- Joins the left and right rear knees of a toggle lift, and keeps them in step.
- Datum: mid-length; both ends are alike.
- Tie links: 12 mm plates with 25 mm H7 eyes, from 62.55 to 74.55 mm out. They must sit fast on the shaft and square to it.
- Two swing arms outside each tie link turn on dry bushes of 25 mm bore. Their outermost face is 101.75 mm out.
- Everything slides on from the ends, and the arms must come off for service.
- Loads per side with the lift low, where the shaft bends most: up to 3.4 kN along each arm, balanced by a 5.2 kN pull in the tie link. The shaft bends with about 110 N m.
- Slow swing, dust, no greasing.
- One per vehicle, so 600 a year.

Two kinds of fit lie side by side on one 25 mm size. Each tie link is pressed onto a 25.04 mm seat, against the shoulder of the thicker middle. Beyond it the journal is 24.96 mm, so the tie link slides over it freely and the bushes can run.

The middle stays 28.575 mm bright bar as bought; only the ends are turned and ground. 110 N m gives 72 MPa at the 25 mm section, which 42CrMo4 takes without hardening.

Outside the last arm comes a 1 mm washer, then a groove of 23.9 mm for a standard circlip, so the arms come off with pliers. The shaft is 213 mm long, and blackened against rust.

The model, in build123d:

```python
"""Rear knee shaft."""

from build123d import *

T_CHEEK = 19.05
T_LINK = 12  # links and gussets are faced to this from 12.7 plate
LEAD_IN, RUNNING = 0.5, 0.04
TIGHT = {16: 0.03, 20: 0.035, 25: 0.04, 30: 0.045}  # interference of a ground seat in an H7 bore
PIN_D = 20
KNEE_D = 25
BUSH_FLANGE = 1.5
FLOAT = 0.1
CLIP_GROOVE = {PIN_D: 19, KNEE_D: 23.9}
CLIP_SLOT = 1.3
WASHER_T = 1
SHAFT_END = 2.5
CHEEK_Y = 55
PIVOT_STEP = CHEEK_Y + T_CHEEK + 0.5
LAYER = BUSH_FLANGE + T_LINK + FLOAT
TIE_Y, LOWER_Y, UPPER_Y, ROD_Y, LAST_Y = (PIVOT_STEP + FLOAT + BUSH_FLANGE + k * LAYER for k in range(-1, 4))  # inner faces
SHAFT_BAR = 28.575


def tight(d):
    """Radius of a press seat."""
    return (d + TIGHT[d]) / 2


def running(d):
    """Radius of a journal."""
    return (d - RUNNING) / 2


def clipped_end(z, d=PIN_D):
    """Profile of a journal from its last bush at z: washer, circlip groove and chamfered end."""
    r, floor, groove = running(d), CLIP_GROOVE[d] / 2, z + WASHER_T
    end = groove + CLIP_SLOT + SHAFT_END
    return [(r, groove), (floor, groove), (floor, groove + CLIP_SLOT), (r, groove + CLIP_SLOT), (r, end - LEAD_IN), (r - LEAD_IN, end), (0, end)]


def both_ends(half):
    return [(r, -z) for r, z in half[::-1]] + half


def link_shaft(bar, shoulder, d, next_layer, seat=()):
    """Profile of a shaft with a journal of d at each end, from the middle outward; `seat` is the press seat between shoulder and journal."""
    return [(bar / 2, shoulder - LEAD_IN), (bar / 2 - LEAD_IN, shoulder), *(seat or [(running(d), shoulder)]), *clipped_end(next_layer - BUSH_FLANGE, d)]


REAR_KNEE = link_shaft(SHAFT_BAR, TIE_Y, KNEE_D, ROD_Y, [(tight(KNEE_D), TIE_Y), (tight(KNEE_D), TIE_Y + T_LINK - 1), (running(KNEE_D), TIE_Y + T_LINK - LEAD_IN)])
profile = both_ends(REAR_KNEE)

with BuildPart() as piece:
    with BuildSketch(Plane.XZ):
        Polygon(*profile, align=None)
    revolve(axis=Axis.Z)

result = piece.part
```
